In a lathe chuck, a sliding carrier takes a replaceable gripping jaw and is moved by a plunger behind it. Depths count from the chuck's face, radii from its axis, with the carrier fully out. Its guide is 35 mm wide, opening to 62 mm between depths 20 and 35.5, and the carrier must stay inside 105 mm radius. The plunger's bore, of radius 65, cuts into the guide from depth 22 and runs to the rear. Outside the bore, a trough 30 mm wide behind the guide reaches depth 38, and a 16 mm slot runs on to the rear, its round end at radius 81. A fixed cover's lug fills the guide out to radius 33 and down to depth 17; the cover's sleeve, of radius 28, runs on to depth 43.5. The plunger's T-groove leans 12 degrees, nearer the axis at the front. Its inner face is at radius 35 at depth 37; it is 11.04 mm deep, 33 mm wide on the flat, with a 14.4 mm neck. The groove's lips, 25 mm long, travel from depths 31.5–56.5 to 49–74 and pull with 36 kN. Each lip has a 2.5 mm grease hole, 12 mm off centre and at depth 49.9, to be fed through the carrier. In front, the gripping jaw needs 1.5 mm x 60 degree serrations and a 14 mm T-slot for a nut head 21 x 8 mm; it takes 28.7 kN. Grease comes once a shift, from outside. We need 1,200 a year.

Every working face slides or bears under load, while the hook is also bent, so I want a hard skin on a tough core: 20MnCr5, milled from bar, case-hardened and ground.

The flange is 58 mm wide and up to 71 mm long, a long base against tipping, with 0.04 mm of play. It is 15.46 mm thick, stepped to 11 mm where the plunger's lips pass. Behind it a 14 mm web carries a hook 30 mm wide and 11 mm thick. Clear of the round reliefs, each wing bears on at least 6.3 x 20 mm: 36,000 / (2 x 6.3 x 20) = 143 N/mm². An R7 fillet joins the web's outer edge to the slide. Round reliefs at the hook's roots give the wheel its run-out without a sharp corner.

The T-slot is broached and the serrations run straight across. A grease nipple sits in a 12.5 mm deep well in the outer end; drillings lead from it to both flange faces and through the wings.

The part in FreeCAD (millimetres):

```python
"""Master jaw, the sliding carrier, drawn fully out.

x = 0 is its outer end, at radius 103, and x runs outward; z = 0 is the chuck's face, and depths are negative.
WEDGE_X, STEP_X, WEB_X and WEB_END_X are radii from the chuck's axis.
"""

import math
import FreeCAD as App
import Part
from FreeCAD import Vector

PLAY = 0.04  # between ground faces: in the guides, the wedges and the plunger bore
EDGE = 0.5  # chamfer on edges and at the mouths of holes
POINT = 118  # of a drill
CORE = {4: 3.3, 5: 4.2, 6: 5, 8: 6.8, 10: 8.5, 12: 10.2}
MARK_DEEP = 0.5
GUIDE_W = 35
LIP_Z = -20
FLOOR_Z = -35.5
WEB_SLOT_X = 73
JAW_OUT = 103
JAW_L, SEAT_L = 71, 64.5  # beyond the seat, the T-slot's floor runs on under the cover's lug
FLANGE_W, PAD_W, PAD_Z = 58, 28, -37
END_FLAT, END_BEVEL = 38, 3
NICK_D, NICK_DEEP, NICK_ANGLE = 3, 1, 45  # round wheel run-out between neck and flange
TOOTH, TOOTH_ANGLE, TOOTH_TIP, SEAT_Z = 1.5, 60, 0.4, 1.5  # 8-inch jaw seat, 1.5 x 60 degrees
NECK_W, SEAT_TOP = GUIDE_W - PLAY, SEAT_Z + TOOTH_TIP
FLANGE_FRONT, FLANGE_BACK = LIP_Z - PLAY / 2, FLOOR_Z + PLAY / 2
TOOTH_ROOT = TOOTH / 4 / math.tan(math.radians(TOOTH_ANGLE / 2))
SLOT_W, TEE_W, TEE_TOP, TEE_FLOOR, TEE_CORNER = 14, 22, -8.5, -17.5, 3.5  # 8-inch jaw seat, slot 14
WEDGE_ANGLE = 12
SLOPE = math.tan(math.radians(WEDGE_ANGLE))
WEDGE_X, WEDGE_END_Z, STEP_X, STEP_Z = 35, -74, 68, -31  # inner face at the pad's level, rear end, and the step
HOOK_W, HOOK_T, WEB_W, WEB_X, WEB_END_X = 30, 11, 14, WEB_SLOT_X, 60
WEB_R, WEB_SIDE_R = 7, 1.5  # fillets at the web's root
UNDERCUT, LEAD = 0.3, 2  # of each round relief below its ground face, and the lead-in of hook and groove
RELIEF_D, RELIEF_DEEP, RELIEF_UP = 8, 0.5, 0.5  # round relief across the hook's front end
ROOT_D, ROOT_L, ROOT_Y, ROOT_UP = 5, 44, WEB_W / 2 + 0.5, 2  # round relief along the root of each wing of the hook
X_AXIS, Y_AXIS, DOWN = Vector(1, 0, 0), Vector(0, 1, 0), Vector(0, 0, -1)
JAW_WEDGE = App.Placement(Vector(WEDGE_X - JAW_OUT, 0, PAD_Z), App.Rotation(Y_AXIS, -WEDGE_ANGLE))
WEDGE_L = (PAD_Z - WEDGE_END_Z) / math.cos(math.radians(WEDGE_ANGLE))
RELIEF = JAW_WEDGE * App.Placement(Vector(HOOK_T + RELIEF_D / 2 - RELIEF_DEEP, 0, RELIEF_UP), App.Rotation())
ROOT = JAW_WEDGE * App.Placement(Vector(HOOK_T + ROOT_D / 2 - UNDERCUT, 0, ROOT_UP), App.Rotation())
NICK_Y, NICK_Z = NECK_W / 2 + NICK_D / 2 - NICK_DEEP, FLANGE_FRONT + NICK_D / 2 - UNDERCUT
NIPPLE, NIPPLE_Z, WELL_D, WELL_DEEP, NIPPLE_TAP = 6, -27.5, 15, 12.5, 8  # depths
GREASE_PLUG, GREASE_PLUG_TAP, CROSS_X, FEED_D, FEED_Y = 4, 5.5, -27, 2.5, 22  # to both faces of the flange
GROOVE_W, GROOVE_DEEP, GROOVE_OUT, GROOVE_IN = 5, 0.6, -9, -58
HOOK_FEED_D, HOOK_FEED_ANGLE, HOOK_FEED_AT = 4, 40, -15.5  # through the web to the hook's inner face
HOOK_GROOVE_W, HOOK_GROOVE_DEEP, WING_FEED_Y = 3, 1, 12  # across it, through both wings and on through the lips
HOOK_GROOVE = JAW_WEDGE * App.Placement(Vector(0, 0, HOOK_FEED_AT), App.Rotation(Y_AXIS, -90))
HOOK_FEED = App.Placement(HOOK_GROOVE.Base, App.Rotation(Y_AXIS, -90 - HOOK_FEED_ANGLE))
HOOK_FEED_L = (NIPPLE_Z - HOOK_FEED.Base.z) / math.sin(math.radians(HOOK_FEED_ANGLE))
GALLERY_L = CORE[NIPPLE] / 2 - HOOK_FEED.multVec(Vector(0, 0, -HOOK_FEED_L)).x
INDEX_X, TICK_L = -20.5 * TOOTH, 5
FLIP = App.Rotation(X_AXIS, 180)


def mirrored(half):
    """A whole outline from its half on the side of +u."""
    return half + [(-u, v) for u, v in reversed(half)]


def prism(points, sweep):
    """The solid that a closed polygon sweeps along a vector."""
    return Part.Face(Part.makePolygon(points + points[:1])).extrude(sweep)


def across(outline, width):
    """An outline of (x, z), extruded to a width centred on y = 0."""
    return prism([Vector(x, -width / 2, z) for x, z in outline], Vector(0, width, 0))


def slot(a, b, width, sweep):
    """A round-ended slot between the centres a and b, swept along a vector."""
    along = (b - a).normalize() * (width / 2)
    side = sweep.cross(along).normalize() * (width / 2)
    outline = Part.Wire([
        Part.Arc(a + side, a - along, a - side).toShape(),
        Part.makeLine(a - side, b - side),
        Part.Arc(b - side, b + along, b + side).toShape(),
        Part.makeLine(b + side, a + side),
    ])
    return Part.Face(outline).extrude(sweep)


def placed(shape, frame):
    """A copy of a shape, moved into a frame."""
    return shape.transformed(frame.toMatrix())


def drilled(d, depth):
    """What a drill takes out, from z = 0 down; the depth is that of its full diameter."""
    tip = d / 2 / math.tan(math.radians(POINT / 2))
    bore = Part.makeCylinder(d / 2, depth, Vector(0, 0, -depth))
    return bore.fuse(Part.makeCone(0, d / 2, tip, Vector(0, 0, -depth - tip)))


def vee(length, depth):
    """What a 90 degree point cuts on its way along y."""
    groove = across([(-depth, 0), (0, -depth), (depth, 0)], length)
    end = Part.makeCone(0, depth, depth, Vector(0, length / 2, -depth), Vector(0, 0, 1), 180)
    return groove.fuse([end, end.rotated(Vector(0, 0, 0), Vector(0, 0, 1), 180)])


def pocket(corners, corner_r, floor_r):
    """What a corner-radius mill takes out of an outline, from above down to z = 0."""
    room = prism([Vector(x, y, 0) for x, y in corners], Vector(0, 0, FLANGE_W))
    room = room.makeFillet(corner_r, [e for e in room.Edges if e.BoundBox.ZLength > FLANGE_W / 2])
    return room.makeFillet(floor_r, [e for e in room.Edges if e.BoundBox.ZMax < FLANGE_W / 2])


def serration(first, count):
    """The grooves of a jaw seat that faces +z with its pitch line at z = 0, from x = first toward -x."""
    half = (TOOTH_ROOT + TOOTH_TIP) * math.tan(math.radians(TOOTH_ANGLE / 2))
    groove = across([(first, -TOOTH_ROOT), (first + half, TOOTH_TIP), (first - half, TOOTH_TIP)], 2 * GUIDE_W)
    return Part.makeCompound([groove.translated(Vector(-k * TOOTH, 0, 0)) for k in range(count)])


def tee_slot():
    """Section (y, z) of the master jaw's T-slot."""
    return mirrored([(TEE_W / 2 - TEE_CORNER, TEE_FLOOR), (TEE_W / 2, TEE_FLOOR + TEE_CORNER), (TEE_W / 2, TEE_TOP - EDGE),
                     (TEE_W / 2 - EDGE, TEE_TOP), (SLOT_W / 2, TEE_TOP), (SLOT_W / 2, SEAT_TOP)])


def wedge_side(off, z):
    """Where the line that lies `off` outside the wedge's inner face crosses level z: (x, z) in the jaw."""
    return WEDGE_X - JAW_OUT + off / math.cos(math.radians(WEDGE_ANGLE)) + (PAD_Z - z) * SLOPE, z


def web_outline():
    """Corners (x, z) of the web: inner face, rear end, and the outer edge up to the pad."""
    return [wedge_side(0, PAD_Z), wedge_side(0, WEDGE_END_Z), (WEB_END_X - JAW_OUT, WEDGE_END_Z), (WEB_X - JAW_OUT, PAD_Z)]


def jaw_pockets(stock=0):
    """What is milled from each side of the wedge, as (outline in x and z, y of the floor): the step, then the web's side."""
    step, rear, below = STEP_X - JAW_OUT, WEDGE_END_Z - 2 * RELIEF_D, PAD_Z - RELIEF_D - 1
    heel, root, hook = -JAW_L - RELIEF_D, WEB_X - JAW_OUT + 2 * WEB_R, HOOK_T + stock
    return [([(heel, STEP_Z), (heel, below), (step, below), (step, STEP_Z)], HOOK_W / 2),
            ([wedge_side(hook, STEP_Z), wedge_side(hook, rear), (step, rear), (step, STEP_Z)], WEB_W / 2),
            ([(step - RELIEF_D, PAD_Z), (step - RELIEF_D, rear), (step + 1, rear), (root, PAD_Z)], WEB_W / 2)]


neck, wing, front, back = NECK_W / 2, FLANGE_W / 2, FLANGE_FRONT, FLANGE_BACK

# the slide
slide = mirrored([(PAD_W / 2, PAD_Z), (PAD_W / 2, back), (wing, back), (wing, front), (neck, front), (neck, SEAT_TOP)])
length = Vector(-JAW_L, 0, 0)
jaw = prism([Vector(0, y, z) for y, z in slide], length)
jaw = jaw.cut(prism([Vector(0, y, z) for y, z in tee_slot()], length))
for s in (1, -1):
    nick = Vector(0, s * NICK_Y, NICK_Z)
    angle = math.radians(NICK_ANGLE)
    run_out = Vector(0, s * math.sin(angle), math.cos(angle)) * (2 * NICK_D)
    jaw = jaw.cut(slot(nick, nick + run_out, NICK_D, length))
    # bevels keep the flange inside the rim
    bevel = [Vector(0, s * END_FLAT / 2, 0), Vector(0, s * wing, 0), Vector(-END_BEVEL, s * wing, 0)]
    jaw = jaw.cut(prism(bevel, Vector(0, 0, PAD_Z)))
heel = [(-SEAT_L, wing), (-2 * SEAT_L, wing), (-2 * SEAT_L, -wing), (-SEAT_L, -wing)]
jaw = jaw.cut(pocket(heel, RELIEF_D / 2, WEB_SIDE_R).translated(Vector(0, 0, TEE_FLOOR)))
jaw = jaw.cut(serration(0, round(SEAT_L / TOOTH) + 1).translated(Vector(0, 0, SEAT_Z)))
tick = App.Placement(Vector(INDEX_X, neck, SEAT_TOP), App.Rotation(X_AXIS, -90))
jaw = jaw.cut(placed(vee(2 * TICK_L, MARK_DEEP), tick))

# the web
jaw = jaw.fuse(across(web_outline(), PAD_W - 2)).removeSplitter()
web_root = Vector(WEB_X - JAW_OUT, 0, PAD_Z)
jaw = jaw.makeFillet(WEB_R, [e for e in jaw.Edges if (e.CenterOfMass - web_root).Length < 0.01])

# the hook
hook = [wedge_side(0, STEP_Z), wedge_side(0, WEDGE_END_Z), wedge_side(HOOK_T, WEDGE_END_Z), wedge_side(HOOK_T, STEP_Z)]
jaw = jaw.fuse(across(hook, HOOK_W)).removeSplitter()
# the inner face runs out through the slide's heel
inside = Part.makeBox(JAW_L, 2 * FLANGE_W, 2 * JAW_L, Vector(-JAW_L, -FLANGE_W, -JAW_L))
jaw = jaw.cut(placed(inside, JAW_WEDGE))
lead = JAW_WEDGE * App.Placement(Vector(0, 0, -WEDGE_L - 2 * EDGE), App.Rotation(Y_AXIS, -90))
jaw = jaw.cut(placed(vee(FLANGE_W, LEAD + 2 * EDGE), lead))

relief = Part.makeCylinder(RELIEF_D / 2, wing)
relief = relief.makeFillet(WEB_SIDE_R, [e for e in relief.Edges if e.BoundBox.ZMax < wing / 2])
for s in (1, -1):
    outward = App.Rotation(X_AXIS, -90 * s)
    for corners, y in jaw_pockets():
        room = pocket([(x, -s * z) for x, z in corners], RELIEF_D / 2, WEB_SIDE_R)
        jaw = jaw.cut(placed(room, App.Placement(Vector(0, s * y, 0), outward)))
    jaw = jaw.cut(placed(relief, RELIEF * App.Placement(Vector(0, s * WEB_W / 2, 0), outward)))
    jaw = jaw.cut(placed(drilled(ROOT_D, ROOT_L), ROOT * App.Placement(Vector(0, s * ROOT_Y, -ROOT_L), FLIP)))
    for z, inner in ((front, GROOVE_IN), (back, CROSS_X)):  # closed grease grooves in both faces of the flange
        low = z - GROOVE_DEEP
        jaw = jaw.cut(slot(Vector(inner, s * FEED_Y, low), Vector(GROOVE_OUT, s * FEED_Y, low),
                           GROOVE_W, Vector(0, 0, 2 * GROOVE_DEEP)))
    jaw = jaw.cut(Part.makeCylinder(FEED_D / 2, front - back, Vector(CROSS_X, s * FEED_Y, back)))
    # plugged cross drilling
    mouth, inward = Vector(CROSS_X, s * wing, NIPPLE_Z), Vector(0, -s, 0)
    jaw = jaw.cut(Part.makeCylinder(CORE[GREASE_PLUG] / 2, wing, mouth, inward))
    jaw = jaw.cut(Part.makeCylinder(GREASE_PLUG / 2, GREASE_PLUG_TAP, mouth, inward))
    wing_feed = Part.makeCylinder(FEED_D / 2, HOOK_T + 1, Vector(0, s * WING_FEED_Y, 0), DOWN)
    jaw = jaw.cut(placed(wing_feed, HOOK_GROOVE))

hook_groove = slot(Vector(0, -WING_FEED_Y, 0), Vector(0, WING_FEED_Y, 0), HOOK_GROOVE_W, DOWN * HOOK_GROOVE_DEEP)
jaw = jaw.cut(placed(hook_groove, HOOK_GROOVE))
hook_feed = Part.makeCylinder(HOOK_FEED_D / 2, HOOK_FEED_L + HOOK_FEED_D, Vector(0, 0, HOOK_FEED_D), DOWN)
jaw = jaw.cut(placed(hook_feed, HOOK_FEED))

nipple, inward = Vector(0, 0, NIPPLE_Z), Vector(-1, 0, 0)
jaw = jaw.cut(Part.makeCylinder(WELL_D / 2, WELL_DEEP, nipple, inward))
jaw = jaw.cut(Part.makeCone(WELL_D / 2 + EDGE, WELL_D / 2, EDGE, nipple, inward))
jaw = jaw.cut(Part.makeCylinder(NIPPLE / 2, WELL_DEEP + NIPPLE_TAP, nipple, inward))
jaw = jaw.cut(placed(drilled(CORE[NIPPLE], GALLERY_L), App.Placement(nipple, App.Rotation(Y_AXIS, 90))))

result = jaw.removeSplitter()
Part.show(result)
```
